- Last gear of a toy's track drive; it turns the wheel shaft.
- Datum: the inner bush's flange face, outward positive. The outer bush's flange faces it at +14.6 mm. The gear also keeps the shaft in place between the two.
- Steel shaft, 5.94 mm in diameter. The gear is pushed on from the outer end, over a hexagon 5.77 mm across corners.
- Driven by an acetal pinion: 10 teeth, module 0.6, 20 degrees, shift +0.3, from +7.3 to +14.4, centre distance 14.4 mm. Ratio 3.8:1.
- On the pinion's axis a larger wheel of 9.55 mm tip radius spins from +3.8 to +7.3.
- The case leaves 12.7 mm radius round the shaft.
- Torque 0.2 N m, both ways, up to about 290 rpm. Greased.
- 100,000 a year.

The ratio sets 38 teeth, shifted by -0.3 to suit the pinion. Moulded nylon pairs well with acetal. The tooth force is 0.2 N m / 11.4 mm = 17.5 N. A 6 mm face keeps root stress near 17.5 / (6 x 0.6 x 0.35) = 14 MPa.

A hub runs inward from the teeth to the other bush flange. The whole gear is 14.2 mm long, which leaves 0.4 mm of end play. The neighbouring wheel comes within 4.85 mm of the shaft's axis, so the hub is 9 mm at its root and tapers, clearing it by 0.4 mm.

Only the last 5.5 mm of the bore grips, at 5.84 mm; the rest guides the shaft. New, the press should hold about 9 MPa x 103 mm² x 0.25 x 3 mm = 0.7 N m. Nylon relaxes, so the aged grip must be tested.

Recesses 1.9 mm deep in both faces leave a 2.2 mm web and even walls that shrink alike.

CAD program (CadQuery, mm):

```python
"""Output gear. Its axis is Z, with outward up; the inner bush's flange face, the datum, lies at z = 39."""

import math
import cadquery as cq

SHAFT_D = 5.94
STAGES = [(0.5, 10, 34), (0.5, 10, 37), (0.6, 10, 38)]
SHIFT, ADDENDUM, BACKLASH = 0.3, 0.9, 0.12
GEAR_X = [(39.2, 42.2), (42.8, 46.8), (47.4, 53.2)]  # the wheel of each stage


def polar(centre, radius, angle):
    return centre[0] + radius * math.cos(math.radians(angle)), centre[1] + radius * math.sin(math.radians(angle))


def turned(profile):
    """The solid of a profile (r, z) about Z."""
    return cq.Workplane("XZ").polyline(profile).close().revolve(360, (0, 0), (0, 1))


def involute(plane, module, count, shift):
    """The outline of a 20 degree spur gear on a workplane, with a tooth on +X."""
    pressure, pitch_r = math.radians(20), module * count / 2
    base, tip, root = pitch_r * math.cos(pressure), pitch_r + module * (ADDENDUM + shift), pitch_r - module * (1.25 - shift)
    thickness = module * (math.pi / 2 + 2 * shift * math.tan(pressure)) - BACKLASH / 2

    def flank(r, side, k):
        roll = math.acos(min(base / r, 1))
        half = thickness / (2 * pitch_r) + math.tan(pressure) - pressure - math.tan(roll) + roll
        return polar((0, 0), r, 360 * k / count + side * math.degrees(half))

    middle = 0.55 * root + 0.45 * tip
    teeth = plane.moveTo(*flank(root, -1, 0))
    for k in range(count):
        if k > 0:
            teeth = teeth.lineTo(*flank(root, -1, k))
        teeth = (
            teeth.threePointArc(flank(middle, -1, k), flank(tip, -1, k))
            .lineTo(*flank(tip, 1, k))
            .threePointArc(flank(middle, 1, k), flank(root, 1, k))
        )
    return teeth.close()


def gear(stage, z0, z1):
    return involute(cq.Workplane("XY", origin=(0, 0, z0)), stage[0], stage[2], -SHIFT).extrude(z1 - z0)


z0, z1, start = GEAR_X[2][0], GEAR_X[2][1] + 0.2, GEAR_X[0][0]
hub_r = 9 / 2
hub_end_r = hub_r - (z1 - start) * math.tan(math.radians(0.5))

result = gear(STAGES[2], z0, z1).union(turned([(0, start), (hub_end_r, start), (hub_r, z1), (0, z1)]))
for face, way in ((z0, 1), (z1, -1)):
    result = result.cut(turned([(4.6, face), (8.8, face), (8.6, face + way * 1.9), (4.8, face + way * 1.9)]))
result = result.cut(
    turned([(0, start), (SHAFT_D / 2 + 0.15, start), (SHAFT_D / 2 + 0.05, z0), (SHAFT_D / 2 - 0.05, z0 + 0.5), (SHAFT_D / 2 - 0.05, z1), (0, z1)])
)
```
